- One sheet of a motor's stator core. Twenty make a stack 4 mm tall, and one quadcopter has four stacks.
- Outside, 14 magnets turn past at radius 11.2 mm, with an air gap of 0.2 mm wanted.
- Inside, the stack is bonded on a 9.96 mm tube. The tube has one lengthwise groove of 2 mm diameter, centred 5.63 mm from the axis, to line the sheets up.
- Three-phase winding on 12 teeth. The 0.4 mm wire goes in from outside, after a 0.15 mm insulating coat.
- Top speed is 25,500 rpm.
- Peak torque is 0.083 N·m a stack, about 4 mN·m a sheet.
- 160,000 a year.

Seven pole pairs at 425 turns a second reverse the field at about 3 kHz. Eddy loss rises with the square of thickness, so the sheet is 0.2 mm electrical steel. The listed M270-35A is only the nearest grade: the strip is NO20-1200, and at 0.35 mm the loss would be three times as high.

The air gap sets the outside at 22 mm, and the tube sets the bore at 10.

Each tooth is 2.4 mm wide. Its flux splits two ways in the yoke, which therefore needs 1.2 mm and has 1.4. Slot mouths are 1.5 mm wide, or 1.2 after coating, which lets the wire through while the tooth tips stay broad toward the magnets.

A round key on the bore enters the tube's groove with 0.05 mm of play, so the twelve teeth line up through the stack.

With 160,000 a year, a progressive die is the clear choice. The strip comes already insulated.

The model, in CadQuery:

```python
"""Lamination."""

import math
import cadquery as cq

STATOR_D = 22
STATOR_BORE = 10
TEETH = 12
LAMINATION_T = 0.2
KEY_D, KEY_DEPTH, KEY_PLAY = 2, 0.35, 0.05  # a round key on each sheet runs in a groove of the tube
TOOTH_W, TOOTH_R, SHOE_R, SLOT_MOUTH = 2.4, (6.3, 10), 10.3, 1.5
GLUE_PLAY = 0.04


def key_centre():
    return (STATOR_BORE - GLUE_PLAY + KEY_D) / 2 - KEY_DEPTH


def stator_slot():
    """The corners of one winding slot, about +x."""
    c, s = math.cos(math.pi / TEETH), math.sin(math.pi / TEETH)
    flank = [(r * c + TOOTH_W / 2 * s, r * s - TOOTH_W / 2 * c) for r in TOOTH_R]
    half = flank + [(SHOE_R, SLOT_MOUTH / 2), (STATOR_D / 2 + 0.4, SLOT_MOUTH / 2)]
    return [(x, -y) for x, y in half] + half[::-1]


slot = (
    cq.Workplane("XY")
    .polyline(stator_slot())
    .close()
    .extrude(LAMINATION_T)
    .edges("|Z")
    .edges("not <X")
    .fillet(0.25)
    .edges("|Z")
    .edges("<X")
    .fillet(0.3)
)

key = cq.Workplane("XY").center(key_centre(), 0).circle(KEY_D / 2 - KEY_PLAY).extrude(LAMINATION_T)

lamination = (
    cq.Workplane("XY")
    .circle(STATOR_D / 2)
    .circle(STATOR_BORE / 2)
    .extrude(LAMINATION_T)
    .union(key)
)
for k in range(TEETH):
    lamination = lamination.cut(slot.rotate((0, 0, 0), (0, 0, 1), k * 360 / TEETH))

result = lamination
```
